A scissor lift's arms turn on 30 mm pins. Lugs hold these pins, in pairs, on the base plate and under the platform. One lug must serve all places.

- The pin's centre is 50 mm from the steel surface that the lug stands on.
- On the base, the lug fits a 17 mm gap between a hydraulic cylinder's eye and a turning arm, and must touch neither.
- The base plate ends 65 mm behind the pin.
- With the lift down, an upper and a lower lug face each other in overlapping planes, pin centres 83 mm apart. The upper lug's plane also overlaps the turning arm, whose end has a radius of 42 mm about the lower pin.
- The pin is 29.92 mm in diameter and goes in from the side.
- Load: up to 10 kN a lug, upright, with the stack off centre.
- 1800 a year.

The gap sets the thickness: 15 mm plate leaves 1 mm on either side. What lies below the upper lug sets the head. With a radius of 34 mm each, the lugs clear one another by 83 - 68 = 15 mm when the lift is down, and the upper one clears the arm's end by 83 - 34 - 42 = 7 mm.

Beside the hole, (68 - 30) x 15 leaves about 570 mm² of section, so 10 kN gives 18 MPa. The pin presses on the bore with about 23 MPa. S235 would bear that if it were spread evenly; S355 leaves more in hand when a bent pin presses on one edge. The sides flare from the head to a 90 mm foot, which gives a longer weld and stays inside the base plate's end.

The outline is plasma-cut. A cut edge is too rough for a pin, so the hole is bored to 30.15 mm, with a 0.5 mm lead-in on one face. The lugs are welded on and painted, with the holes plugged: the pin has only 0.23 mm of play, and a coat of 0.1 mm would take 0.2 mm of it.

CAD program (FreeCAD, mm):

```python
"""Pivot lug. The origin is the pin's centre, on the face without the lead-in; the foot stands on the steel at Y = -50."""

import FreeCAD as App
import Part
from FreeCAD import Vector

LIFT_T = 6
ARM_T = 15
WHEEL_D = 60
TRACK = (60, 20, 340)
PIN_HOLE = 30.15
PIVOT_Z = LIFT_T + TRACK[1] + WHEEL_D / 2


def pin_seat(shape, d, centre):
    """A bored seat with its lead-in."""
    bore = Part.makeCylinder(d / 2, ARM_T, Vector(*centre, 0))
    lead_in = Part.makeCone(d / 2, d / 2 + 0.5, 0.5, Vector(*centre, ARM_T - 0.5))
    return shape.cut(bore).cut(lead_in)


head = Part.Arc(Vector(34, 0, 0), Vector(0, 34, 0), Vector(-34, 0, 0)).toShape()
foot = Part.makePolygon([
    Vector(-34, 0, 0),
    Vector(-45, LIFT_T - PIVOT_Z, 0),
    Vector(45, LIFT_T - PIVOT_Z, 0),
    Vector(34, 0, 0),
])
piece = Part.Face(Part.Wire([head] + foot.Edges)).extrude(Vector(0, 0, ARM_T))
piece = pin_seat(piece, PIN_HOLE, (0, 0))

result = piece
Part.show(result)
```
